Each of a starter's two pushbuttons has a cap in front of the door and an electrical contact behind it. Design the rod between them. Depths are from the door's outer face.

- Guide: a 6.1 mm bore from 9 to 19.5 mm deep, opening to a 7.1 mm mouth at 21 mm.
- Seal: an O-ring 3.5 × 1.5 that moves with the rod and must stay inside the 6.1 mm bore.
- Stroke: 4.5 mm inwards. A return spring under the cap pushes outwards with 5 to 10 N, and the rod itself must stop the cap from leaving.
- The spring surrounds the rod and is 6.6 mm inside.
- Cap: a 4.9 mm blind hole, parallel for 6.5 mm, with its mouth 4 mm in front of the door. It is pressed on from the front and never comes off.
- Contact plunger: 5 mm wide, its face 23 mm deep at rest.
- IP65; 4,000 a year.

It must slide, seal, hold the cap and act as the outer stop. All of these are round features on one axis, so it is turned from free-cutting C360 brass in one chucking, which keeps them in line.

The shank is 6 mm, with 0.1 mm of play in the guide and 0.3 mm all round inside the spring. A groove 3.5 mm in diameter and 2 mm wide holds the O-ring, squeezing its 1.5 mm cord to 1.3 mm. The groove lies 11.5 to 13.5 mm deep at rest and 16 to 18 mm when pressed, so the ring never reaches the wider mouth.

A head 9 mm across and 2 mm thick bears on the guide's end, outside the 7.1 mm mouth. Its back face meets the plunger at 23 mm.

The front tip is 5 mm, knurled and chamfered to bite into the cap's 4.9 mm hole. The step behind it sets the cap's height.

CAD program (CadQuery, mm):

```python
"""Button stem."""

import cadquery as cq

GUIDE_END = -21
CAP_SEAT = 4
STEM = 6
STEM_HEAD = (9, 2)
STEM_TIP = (5, 6.5)
GROOVE = (3.5, 2)
GROOVE_Z = -12.5

result = (
    cq.Workplane("XY", origin=(0, 0, GUIDE_END - STEM_HEAD[1]))
    .circle(STEM_HEAD[0] / 2)
    .extrude(STEM_HEAD[1])
    .faces(">Z")
    .workplane()
    .circle(STEM / 2)
    .extrude(GROOVE_Z - GROOVE[1] / 2 - GUIDE_END)
    .faces(">Z")
    .workplane()
    .circle(GROOVE[0] / 2)
    .extrude(GROOVE[1])
    .faces(">Z")
    .workplane()
    .circle(STEM / 2)
    .extrude(CAP_SEAT - GROOVE_Z - GROOVE[1] / 2)
    .faces(">Z")
    .workplane()
    .circle(STEM_TIP[0] / 2)
    .extrude(STEM_TIP[1])  # knurled
    .faces(">Z")
    .edges()
    .chamfer(0.5)
)
```
